Each leg of a small lighting drone ends in an open carbon tube that needs a soft end for landing on asphalt, gravel or a vehicle's roof.

- Leg: tube 8 mm outside, 6 mm inside, upright, cut square. Datum: its lower end, on its axis.
- The aircraft must stand with its tube ends 3 mm above the ground.
- Load: 30 N if the whole aircraft lands on one leg.
- When the drone is folded, a second leg of 8 mm passes alongside, with its axis 13.4 mm from this one. Nothing may touch it.
- It must stay on in flight and be replaceable by hand.
- Sun, rain, -20 to +50 °C.
- 2,000 a year.

A plain push-on cap does the job. The bore is 7.5 mm on an 8 mm tube, so the rubber is stretched by 7 % over 11 mm of length. That grip holds it in flight, and a hand can still pull it off. The mouth is flared by 0.4 mm to start it on the tube.

The closed sole is 3 mm thick, as the standing height asks, and keeps dirt out of the tube. On one leg, 30 N on the tube's end of 22 mm² presses it with 1.4 MPa.

Outside it measures 11.5 mm, which leaves a 2 mm wall and 3.6 mm to the passing leg when folded. The lower edge is rounded to 0.8 mm.

EPDM stands sun, rain and frost. The foot is compression moulded, parted at the mouth, with a slight taper for release.

The part in build123d (millimetres):

```python
"""Foot. The origin is on the ground, on the tube's axis, z up; the tube's lower end, the datum, is at z = 3."""

import math
from build123d import *

LEG_D = 8
FOOT_D, FOOT_H, SOLE = 11.5, 14, 3


def rounded(points, z=0):
    """A closed wire through corners (x, y, radius) at height z."""
    spots, arcs, ends = [Vector(x, y, z) for x, y, _ in points], [], []
    for k, (here, (_, _, r)) in enumerate(zip(spots, points)):
        back, on = (spots[k - 1] - here).normalized(), (spots[(k + 1) % len(spots)] - here).normalized()
        half = math.acos(back.dot(on)) / 2
        a, b = here + back * (r / math.tan(half)), here + on * (r / math.tan(half))
        ends.append((a, b))
        arcs.append([Edge.make_three_point_arc(a, here + (back + on).normalized() * (r / math.sin(half) - r), b)] if r else [])
    return Wire([e for k, arc in enumerate(arcs) for e in (*arc, Edge.make_line(ends[k][1], ends[(k + 1) % len(ends)][0]))])


def turned(profile):
    """A body of revolution about z on corners (radius, z) or (radius, z, corner radius)."""
    return Solid.revolve(Plane.XZ * Face(rounded([(*c, 0)[:3] for c in profile])), 360, Axis.Z)


r, bore = FOOT_D / 2, LEG_D / 2 - 0.25
with BuildPart() as foot:
    add(turned(((0, 0), (r - 0.1, 0, 0.8), (r, FOOT_H), (bore + 0.4, FOOT_H), (bore, FOOT_H - 0.6), (bore, SOLE), (0, SOLE))))

result = foot.part
```
